Under the lift cylinder of a small pick-and-place spindle, an access hole needs a removable closure that also ends the downward stroke. Taking the body's underside as z = 0, the hole is threaded M7 × 0.5 up to z = 5.2 and continues at 6.5 mm diameter to an open window at z = 12; in that window a moving 3.8 mm screw head must come to rest at z = 11.6, on a urethane disc 4 mm across and 1 mm thick that this part carries. A clip that moves with the screw head is then 0.4 mm above the window's floor. The head arrives with 42 g behind it at 300 mm/s and then presses with 14 N, in dry indoor air; neighbouring units hang at 8 mm pitch, up to 3 mm is free below the underside, and 600 are needed a year.

The part is a screw plug with a long stem, turned from 6061 aluminium bar. The disc's top must be at z = 11.6, so the stem ends at 10.9 with a recess 4 mm across and 0.3 deep; the disc stands 0.7 proud of it.

The stem is 5.8 mm across and clears the 6.5 mm hole by 0.35 a side. The thread has 3.1 mm of full length, ample for 14 N. An undercut behind it lets the thread run out before the head.

The head is 7.6 mm across and 1.6 high, inside the free height and the 8 mm pitch, with 0.4 mm left between neighbouring heads. A broached socket takes a 3 mm hex key from below, so nothing has to grip the outside between neighbours. The head is wider than the thread by 0.3 a side, and this rim seats on the underside of the body, which is 7.8 mm thick. Tightened lightly against it, the cap has the disc's top at z = 11.6. A 7 mm head, no wider than the thread, would have no firm seat, and the cap would have to be set by measure before the thread locker cures. Thread locker holds the cap, so it can also be set backed out a little to lengthen the stroke, by a quarter turn (0.13 mm) at most: the clip has only 0.4 mm under it, and the disc also gives when it is struck.

The part in build123d (millimetres):

```python
"""Round cap. Closes the cylinder's line bore and carries the lower bumper; backed out a little, it lengthens the stroke."""

from math import radians, tan
from build123d import *

RELIEF = 1.1  # width of a thread's undercut
LEAD = 0.3  # lead-in chamfer
PLUG_THREAD = 7
PLUG_RELIEF_D = 6.3
BUMPER_D, BUMPER_T, BUMPER_SINK = 4, 1, 0.3
CAP_D, CAP_H = 7.6, 1.6  # the head, whose rim seats on the body's underside at z = 0
CAP_THREAD_L, CAP_STEM_D = 4.5, 5.8
SOCKET_AF, SOCKET_DEPTH, SOCKET_DRILL = 3, 2, 2.4  # for a 3 mm hex key
YOKE_Z = 13.6
ROD_SCREW_HEAD = 2  # ISO 4762 M2
CAP_TOP = YOKE_Z - ROD_SCREW_HEAD - BUMPER_T + BUMPER_SINK
UP = (0, 0, 1)
DOWN = (0, 0, -1)
FORWARD = (1, 0, 0)


def half_section(*corners):
    """The half section of a round piece, from its corners as (diameter, z)."""
    with BuildSketch(Plane.XZ) as sketch:
        with BuildLine():
            Polyline(*[(d / 2, z) for d, z in corners], close=True)
        make_face()
    return sketch.sketch


def band(inner, outer, z, width):
    """The half section of a groove or plain ring, from z upward."""
    return half_section((inner, z), (outer, z), (outer, z + width), (inner, z + width))


def hole(at, into, *steps, lead=0, point=False):
    """A stepped hole from a face: steps are (diameter, depth); it may have a lead-in and end in the drill's point."""
    corners, top = [(0, 0), (steps[0][0] + 2 * lead, 0)] if lead else [(0, 0)], lead
    for d, depth in steps:
        corners += [(d, top), (d, depth)]
        top = depth
    with BuildPart() as cutter:
        revolve(half_section(*corners, (0, top + point * steps[-1][0] / 2 / tan(radians(59)))), Axis.Z)
    return Plane(at, z_dir=into) * cutter.part


def hex_socket(z, into):
    """A broached socket with its drilled chip room."""
    with BuildPart() as cutter:
        with BuildSketch(Plane((0, 0, z), x_dir=FORWARD, z_dir=into)):
            RegularPolygon(SOCKET_AF / 2, 6, major_radius=False)
        extrude(amount=SOCKET_DEPTH)
        add(hole((0, 0, z), into, (SOCKET_AF, SOCKET_DRILL), point=True))
    return cutter.part


with BuildPart() as cap:
    revolve(half_section((0, -CAP_H), (CAP_D - 2 * LEAD, -CAP_H), (CAP_D, LEAD - CAP_H), (CAP_D, 0),
                         (PLUG_THREAD, 0), (PLUG_THREAD, CAP_THREAD_L - LEAD), (PLUG_RELIEF_D, CAP_THREAD_L), (CAP_STEM_D, CAP_THREAD_L), (CAP_STEM_D, CAP_TOP - LEAD),
                         (CAP_STEM_D - 2 * LEAD, CAP_TOP), (0, CAP_TOP)), Axis.Z)
    revolve(band(PLUG_RELIEF_D, 2 * CAP_D, 0, RELIEF), Axis.Z, mode=Mode.SUBTRACT)
    add([hole((0, 0, CAP_TOP), DOWN, (BUMPER_D, BUMPER_SINK)), hex_socket(-CAP_H, UP)], mode=Mode.SUBTRACT)

result = cap.part
```
